- Holds the bearing at each end of a floor sweeper's roller. Two per machine, so 3,000 a year.
- Datum: outer face of a 5 mm steel swing arm, and the roller's axis.
- The arm has a 42.6 mm hole and three M5 threads, evenly spaced at radius 26.
- Bearing: sealed, two-row, 15 × 35 × 15.9. Its outward face lies 6.5 mm outside the datum, and it must not move further out.
- Behind the arm, the housing travels along a 48 mm wide slot in the chassis.
- On the driven side a pulley starts 10.5 mm outside the datum.
- Load: up to about 300 N across the axis, at 800 rpm. Dust and hair are about.
- The housing comes out through the arm as one unit with bearing and shaft.

The bearing seat must stand square to the flange face that lies on the arm, so I turn both in one chucking. The spigot has 0.3 mm of play all round in the arm's hole and centres nothing. 6061-T6 cuts fast and is strong enough: 300 N over 35 × 15.9 mm is 0.5 MPa. A casting would still need the same seat turned.

The bearing is 15.9 mm wide and the arm only 5 mm, so the housing reaches through it. Its 42 mm spigot leaves a 3.5 mm wall round the bearing and 3 mm to each side of the chassis slot.

A flange, 64 × 5 mm, lies on the arm and takes three screws through 5.5 mm holes. Outside it, a 41 mm cap ends 8.5 mm from the arm, 2 mm short of the pulley. Its inner lip, with a 29 mm hole, stops the bearing's outer ring and leaves the shaft free.

The seat is 34.98 mm for a press fit, so the bearing stays in the housing when the arm is taken off.

CAD program (FreeCAD, mm):

```python
"""Bearing housing. z runs outward from the arm's outer face."""

import math

import FreeCAD as App
import Part
from FreeCAD import Vector

BEARING_D = 35
BEARING_W = 15.9
HOUSING_SEAT = 6.5
HOUSING_D = 42
HOUSING_SCREW_R = 26
HOUSING_FLANGE, HOUSING_CAP = (64, 5), (41, 29)  # across and thick; outside and inside
BEARING_SEAT_D = BEARING_D - 0.02


def ring_of(r, count, start=0):
    angles = [math.radians(start + 360 * k / count) for k in range(count)]
    return [(r * math.cos(a), r * math.sin(a)) for a in angles]


def spun(profile):
    """A profile (radius, height) revolved about z."""
    pts = [Vector(r, 0, z) for r, z in profile]
    face = Part.Face(Part.makePolygon(pts + pts[:1]))
    return face.revolve(Vector(0, 0, 0), Vector(0, 0, 1), 360)


HOUSING_SCREWS = ring_of(HOUSING_SCREW_R, 3, 60)

seat, back, (flange, thick), (cap, hole) = HOUSING_SEAT, HOUSING_SEAT - BEARING_W, HOUSING_FLANGE, HOUSING_CAP
housing = spun([
    (BEARING_D / 2 + 0.5, back),
    (HOUSING_D / 2 - 0.5, back),
    (HOUSING_D / 2, back + 0.5),
    (HOUSING_D / 2, 0),
    (flange / 2, 0),
    (flange / 2, thick),
    (cap / 2, thick),
    (cap / 2, seat + 2),
    (hole / 2, seat + 2),
    (hole / 2, seat),
    (BEARING_SEAT_D / 2, seat),
    (BEARING_SEAT_D / 2, back + 0.5),
])
housing = housing.cut([Part.makeCylinder(5.5 / 2, thick, Vector(x, y, 0)) for x, y in HOUSING_SCREWS])

result = housing
Part.show(result)
```
